An elevon on a small jet drone needs a hinge pin that turns with it. From the middle of the hinge, three ball bearings sit at -150, 0 and +150 mm; each has a 6 mm bore and is 5 mm wide. The wooden elevon is 390 mm long at the hinge line and is closed round the pin in a groove of 6.1 mm, cut away over 8 mm at each bearing. A control horn grips the pin 38.5 mm from the middle.

The linkage pulls with up to 280 N, and the surface swings ±20°. Pin, bearings, horn and wood are joined with adhesive during assembly, so parts must slide together by hand first. It lives outdoors. Two per aircraft, 240 a year.

A plain round bar does this job: 6061-T6, sawn to 340 mm, ground to size and anodised.

The diameter is 5.95 mm. That is 0.05 mm under the bearings' bore, so three bearings and the horn can be threaded on by hand, and retaining compound fills the gap.

The length carries the rod 17.5 mm past the outer faces of the end bearings, into solid wood, and stops 25 mm short of each end of the elevon.

Strength is not the limit. The wood holds the rod everywhere except at the bearings and the horn, so it bends only across short gaps. Even if one bearing took all 280 N, shear is 10 MPa on 27.8 mm². Bending is more: over 16 mm, twice the gap because wood gives at the edges, 280 × 16 / 4 = 1120 N mm on a section modulus of 20.7 mm³ makes 54 MPa, about a fifth of the alloy's yield strength. Aluminium is therefore enough, at about a third of steel's weight.

CAD program (CadQuery, mm):

```python
"""Hinge rod."""

import cadquery as cq

HINGE_ROD = (6, 340)
ROD_PLAY = 0.05

d = HINGE_ROD[0] - ROD_PLAY
z0 = -HINGE_ROD[1] / 2
z1 = HINGE_ROD[1] / 2

result = cq.Workplane("XY").workplane(offset=z0).circle(d / 2).extrude(z1 - z0)
```
